- Sits on a motor shaft's rear end, carries an encoder magnet and drives a second encoder's wheel.
- Datum: rear face of the shaft bearing's inner ring, z = 0, +z to the rear. That ring is 7.6 mm outside and must be held against the shaft's shoulder.
- The shaft's end is 4.02 mm across and reaches z = 3.5.
- A standing lip, 10.5 mm inside, surrounds z = 0 to 1.2; beyond it the room is 18 mm across up to z = 4.1, where it opens to 46 mm.
- Wheel: 40 teeth, module 0.3, pressure angle 20°, z = 4.9 to 6.4, 13.35 mm off the axis.
- Magnet: 4 mm across and 1 mm thick, rear face at z = 6.5. A sensor chip begins at z = 7 and reads its field.
- Up to 2,080 rpm, hardly any torque. 3,000 a year.

Three jobs meet here: clamp the bearing, hold the magnet and drive the wheel. One turned and hobbed piece does them all. Brass leaves the magnet's field alone, which steel would not, and it cuts cleanly at module 0.3.

The centre distance and the 40-tooth wheel give 49 teeth, 15.3 mm over the tips. The two numbers share no factor, so the pair of angles repeats only after 40 shaft turns.

A 7.2 mm hub runs through the lip and presses on the inner ring alone. Its 4 mm bore is a press fit on the shaft, 2.9 mm long between the chamfers, and that grip keeps the bearing clamped.

The magnet lies in a 0.9 mm deep seat of 4.04 mm, with room for glue, and stands 0.1 mm out, 0.5 mm from the chip. A 3 mm hole joins its seat to the shaft's bore.

The model, in build123d:

```python
"""Encoder pinion. Holds the rotor's encoder magnet.

Pressed home, it clamps the bearing's inner ring, and the spacer and second bearing's inner ring in front of it, against the shaft's shoulder.
Here z = 0 is the gear's rear face, which is z = 6.4 in the brief, and +z runs forward, to the hub's end on the bearing at 6.4.
"""

from math import acos, cos, degrees, pi, radians, sin, tan
from build123d import *

BOND = 0.04  # play of a glued seat
EDGE = 0.2
LEAD = 0.3
COVER_T = 6.5
Z_PLATE = COVER_T
ROTOR_BEARING = (5, 13, 4, 7.6)
IDLER_FLANGE_T = 0.6
THINNING0 = 0.03
SHEET_T, SHEETS = 0.35, 28
STACK = SHEET_T * SHEETS
SPACER_L = 1.2
SHAFT_END_D = 4
ROOM_DEPTH = 5
WEB_T = 1.5
STATOR_STOP_T = 2
Z_STATOR = Z_PLATE + ROOM_DEPTH + WEB_T + STATOR_STOP_T
Z_STATOR_END = Z_STATOR + STACK
Z_ROTOR_BEARING = Z_STATOR_END - 2 * ROTOR_BEARING[2] - SPACER_L
M0 = 0.3
ANGLE0 = 20
PINION = 49
FACE0 = 1.5
GEAR_GAP = 0.2
TARGET_D = 4
TARGET_SEAT = 0.9
PINION_HUB_D = 7.2
PINION_VENT_D = 3
SHAFT_GAP = 2
Z_IDLER_BEARING = Z_PLATE + ROOM_DEPTH - IDLER_FLANGE_T
Z_ENCODER = Z_IDLER_BEARING - GEAR_GAP - FACE0


def polar(radius, angle):
    return radius * cos(radians(angle)), radius * sin(radians(angle))


def spaced(count):
    return [360 * k / count for k in range(count)]


def tip_d(module, teeth):
    return module * (teeth + 2)


def chamfered(corners):
    """The points (radius, z) of a turned outline, with its chamfers."""
    points = [Vector(corner[0] / 2, corner[1]) for corner in corners]
    outline = []
    for k, (corner, point) in enumerate(zip(corners, points)):
        neighbours = (points[k - 1], points[(k + 1) % len(points)])
        outline += [point + (other - point).normalized() * corner[2] for other in neighbours] if len(corner) > 2 else [point]
    return [(point.X, point.Y) for point in outline]


def half_section(corners):
    with BuildSketch(Plane.XZ) as section:
        Polygon(*chamfered(corners), align=None)
    return section.sketch


def gear_outline(module, teeth, pressure_angle, thinning, tip=None, root=None):
    """Involute teeth, the first one on +x. With a negative thinning it is the hole of a ring gear."""
    pitch_r = module * teeth / 2
    base_r = pitch_r * cos(radians(pressure_angle))
    tip_r = tip / 2 if tip else pitch_r + module
    root_r = root / 2 if root else pitch_r - 1.25 * module
    start_r = max(base_r, root_r)

    def involute(radius):
        roll = acos(min(1, base_r / radius))
        return tan(roll) - roll

    def half(radius):
        return degrees((pi * module / 2 - thinning) / (2 * pitch_r) + involute(pitch_r) - involute(radius))

    radii = [start_r + (tip_r - start_r) * (k / 4) ** 1.5 for k in range(5)]
    step, foot = 360 / teeth, half(start_r)
    with BuildLine() as tooth:
        for side in (-1, 1):
            Spline(*[polar(r, side * half(r)) for r in radii])
            if root_r < base_r:
                Line(polar(root_r, side * foot), polar(base_r, side * foot))
        CenterArc((0, 0), tip_r, -half(tip_r), 2 * half(tip_r))
        CenterArc((0, 0), root_r, foot, step - 2 * foot)
    with BuildSketch() as gear:
        make_face([edge.rotate(Axis.Z, angle) for angle in spaced(teeth) for edge in tooth.edges()])
    return gear.sketch


PINION_L = Z_ROTOR_BEARING - Z_ENCODER
PINION_PROFILE = [(TARGET_D + BOND, 0, EDGE), (tip_d(M0, PINION), 0), (tip_d(M0, PINION), FACE0), (PINION_HUB_D, FACE0), (PINION_HUB_D, PINION_L, EDGE / 2),
                  (SHAFT_END_D, PINION_L, LEAD), (SHAFT_END_D, TARGET_SEAT + SHAFT_GAP / 2), (PINION_VENT_D, TARGET_SEAT + SHAFT_GAP / 2),
                  (PINION_VENT_D, TARGET_SEAT), (TARGET_D + BOND, TARGET_SEAT)]
profile = PINION_PROFILE
outline = gear_outline(M0, PINION, ANGLE0, THINNING0)
start = 0
length = FACE0

with BuildPart() as gear:
    revolve(half_section(profile), Axis.Z)
    with BuildSketch(Plane.XY.offset(start)):
        Circle(max(corner[0] for corner in profile))
        add(outline, mode=Mode.SUBTRACT)
    extrude(amount=length, mode=Mode.SUBTRACT)

result = gear.part
```
